We need the piece that joins a gearmotor to a moulded pump head and keeps the two in line, since the pump's squeeze depends on it.

Measure from the shaft axis and the head's flat rear face. The head has a round spigot there, 1.8 mm long and 20.06 mm over its crush ribs. Four M3 screws come through the head on a 31 mm square and reach 4 mm past that face. The piece sits in a recess 38.5 mm square with 3 mm corner radii.

The gearbox's face lies 4 mm behind the head's face. It is 36 mm across, with a pilot 21.98 mm in diameter and 2 mm high, and four M3 threads, 7 mm deep, on a 28 mm circle at 0, 90, 180 and 270 degrees. Nothing may stand proud toward the head. The drive's torque is 0.88 N m. It is dry there. Make 5,000 a year.

Two round seats have to share one axis, and the rest is a flat plate. I laser-cut it from 4 mm 6061-T6 aluminium, which fills the space between the faces, and bore both seats in one set-up from the motor side: 20 mm through for the head's spigot, and 22 mm by 2.1 mm deep for the pilot. That leaves 1.9 mm of bore for the 1.8 mm spigot.

The gearbox screws go in from the head's side, so their holes are countersunk to 6.8 mm and the heads lie flush. That leaves 0.6 mm between countersink and bore, which is enough because the torque is only 880 / (4 x 14) = 16 N a screw. The head's screws get M3 threads through the full 4 mm, eight turns. The outline is 38 mm square with 3 mm corners, so the spigot locates the plate and the recess doesn't.

The model, in CadQuery:

```python
"""Motor plate. z = 0 on the face toward the housing."""

import cadquery as cq

SCREW_SQUARE = 31
CLEAR_D = 3.4
REGISTER_D = 20
PLATE_W, PLATE_T, PLATE_R, SINK_D = 38, 4, 3, 6.8
PILOT_FIT, PILOT_DEPTH = 22, 2.1  # seat for the gearbox's pilot
MOTOR_PCD = 28
M3 = 3

plate = (
    cq.Workplane("XY")
    .rect(PLATE_W, PLATE_W)
    .extrude(-PLATE_T)
    .edges("|Z")
    .fillet(PLATE_R)
    .faces("<Z")
    .workplane()
    .cboreHole(REGISTER_D, PILOT_FIT, PILOT_DEPTH)
    .faces(">Z")
    .workplane()
    .polarArray(MOTOR_PCD / 2, 0, 360, 4)
    .cskHole(CLEAR_D, SINK_D, 90)
    .faces(">Z")
    .workplane()
    .rarray(SCREW_SQUARE, SCREW_SQUARE, 2, 2)
    .hole(M3)
)

result = plate
```
